Design the inner pole of a moving-coil actuator that presses a wire bonder's tool onto the work with an even, adjustable force. It sits on a neodymium ring magnet of 20 mm diameter with a 3.2 mm hole and is centred by a 3 mm pin; from the magnet's top face, the surrounding steel cup of 28 mm bore ends 15 mm up, and the coil's former, 22 mm in bore, has its ceiling 15.5 mm up at rest. The winding is 19 mm long, begins 4 mm below that face and stands 5.6 mm higher when the tool bonds, and it must never rub, because friction would falsify forces as small as 0.15 N. Conditions are dry and clean, at room temperature; quantity, 300 per year.

This pole turns the magnet's flux outward through the winding, so it should be of soft steel and stand as close to the coil as is safe. I make it 21 mm across, which leaves 0.5 mm all round inside the former.

It is 15 mm long and ends level with the cup's rim. At rest that is 0.5 mm under the former's ceiling. When the tool bonds, the winding starts 1.6 mm above the magnet, so 15 - 1.6 = 13.4 mm of its 19 mm still lie in the gap.

The steel isn't overloaded. The magnet's face is 306 mm² and the pole's section 339 mm², so even 1.3 T in the magnet gives only 1.2 T here.

The bore is reamed to 3.03 mm. It slides over the pin yet keeps the pole central while its adhesive sets. The part is turned from free-cutting 11SMnPb30 bar, with its two outer edges broken 0.3 mm, and blackened.

The model, in build123d:

```python
"""Pole piece."""

from build123d import *

ADD = Mode.ADD
CUT = Mode.SUBTRACT
HERE = [Location()]


def raised(seats, by):
    return [s * Pos(0, 0, by) for s in seats]


GUIDE_BORE = 3.03


def rounds(seats, d, z0, z1, mode=ADD):
    with Locations(*raised(seats, (z0 + z1) / 2)):
        Cylinder(d / 2, abs(z1 - z0), mode=mode)


def bores(seats, d, z0, z1):
    rounds(seats, d, z0, z1, CUT)


with BuildPart() as pole:
    rounds(HERE, 21, 0, 15)
    chamfer(pole.edges().filter_by(GeomType.CIRCLE), 0.3)
    bores(HERE, GUIDE_BORE, 0, 15)

result = pole.part
```
